Under the windscreen opening of a model truck, three wipers push into 4.9 mm holes in the front wall, 48 mm apart. All lie close along the wall, point the same way and rise by 4.6 degrees, and each should span the distance between two holes without touching its neighbour. The holes are 7.8 mm deep, and their first 0.8 mm is widened to 6 mm. Nothing moves, but hands and twigs will catch the tips with about 2 N, outward. The truck is the only one, so three wipers are the year's need.

A wiper here is a rod on a short stalk. The rod is 3.2 mm thick and reaches 47 mm from the hole, nearly the full spacing. At 4.6 degrees its tip has risen by 3.8 mm, more than the thickness of a rod, so it passes above the root of the next one.

The stalk goes 4.9 mm into the wall, and the hole grips the last 4.1 mm of it. It is 4.96 mm across, 0.06 more than the hole, and split by a 1.2 mm slot so that it closes as it is pushed in. Friction alone holds it, and it can be turned to the right angle by hand. The rod stands 0.7 mm clear of the wall.

PA12 is chosen over a brittle resin because the tips get caught. With 2 N at the tip, the 3 mm neck sees 2 · 47 / 2.65 = 35 MPa, which it bears; at 5 N it will bend. The split stalk bears 2 N because its slot lies along the rod: both legs share the load on edge, and see 94 / 7.2 = 13 MPa. With the slot across the rod, the hole would prop a single leg at its end with 94 / 4.1 = 23 N, and at its root, 4.5 mm away, that leg would see 23 · 4.5 / 1.5 = 69 MPa; sintered PA12 breaks at about 48 MPa. The wiper is sintered lying flat, along the layers.

CAD program (build123d, mm):

```python
"""Wiper. A rod along X on a stalk that points to -Y. The wall's face lies at y = -0.1."""

from build123d import *

U = 8  # pitch of holes and studs
FRICTION_PIN = 4.96
PIN_SLOT = 1.2
BAR = 3.2
WIPER_LONG = 48
WIPER_PROUD = 2.2

with BuildPart() as wiper:
    with Locations(Plane((WIPER_LONG / 2 - BAR / 2, WIPER_PROUD, 0), z_dir=(1, 0, 0))):
        Cylinder(BAR / 2, WIPER_LONG + BAR / 2)
    with BuildSketch():
        Polygon((0, -5), (FRICTION_PIN / 2, -5), (FRICTION_PIN / 2, 0.3), (1.5, 0.6), (1.5, WIPER_PROUD), (0, WIPER_PROUD), align=None)
    revolve(axis=Axis.Y)
    with Locations((0, -5, 0)):
        Box(U, 9, PIN_SLOT, mode=Mode.SUBTRACT)  # along the rod, so both legs share a pull at its tip

result = wiper.part
```
